Small cells keep a robot's position encoders counting while its power is off. They and their circuit board live behind an opening in the cast turret. Needed is the piece that closes this opening and carries them, so that both come out together.

From the opening's middle:

- The turret has a flat pad of about 91 × 75 mm, with an opening of 66 × 50 mm and M5 threads on a 78 × 62 mm rectangle.
- The board hangs on four hexagonal posts, 20 mm long and tapped M3, on a 52 × 36 mm rectangle.
- A cell pack of 52 × 28 × 16 mm sticks to the inner face between the posts.
- Cells and board weigh well under 0.2 kg. The turret swings fast and stands among spatter.

The robot is built 2,000 times a year.

Nothing here needs depth: posts and cell pack can both stand on a flat sheet. I cut it by laser from 3 mm S235, which is stiff enough for the light load and withstands spatter and careless hands.

The outline of 92 × 76 mm covers the pad and overlaps the opening by 13 mm all round. Corners have a 7 mm radius. Four 5.5 mm holes take the cover's own M5 screws, with 4 mm of sheet outside them.

Four 3.4 mm holes on the inner rectangle take M3 screws into the posts from outside. The board is thus complete on the bench before the cover goes on, and a change of cells starts with just four screws. The sheet is tumbled to take off its sharp edges, then powder-coated.

The part in OpenSCAD (millimetres):

```openscad
// Battery cover.

$fn = 96;

eps = 0.01;

// Clearance holes for M3 and M5
clear_3 = 3.4;
clear_5 = 5.5;

cover = [92, 76];
corner_radius = 7;
thickness = 3;

battery_points = [78, 62];
board_points = [52, 36];


module rectangle(size, radius) {
    offset(r = radius)
        square([size.x - 2 * radius, size.y - 2 * radius], center = true);
}

// A hole at each corner of a centred rectangle.
module holes(spacing, diameter) {
    for (u = [-1, 1] * spacing.x / 2, v = [-1, 1] * spacing.y / 2)
        translate([u, v, -eps])
            cylinder(d = diameter, h = thickness + 2 * eps);
}

difference() {
    linear_extrude(height = thickness)
        rectangle(cover, corner_radius);
    holes(battery_points, clear_5);
    holes(board_points, clear_3);
}
```
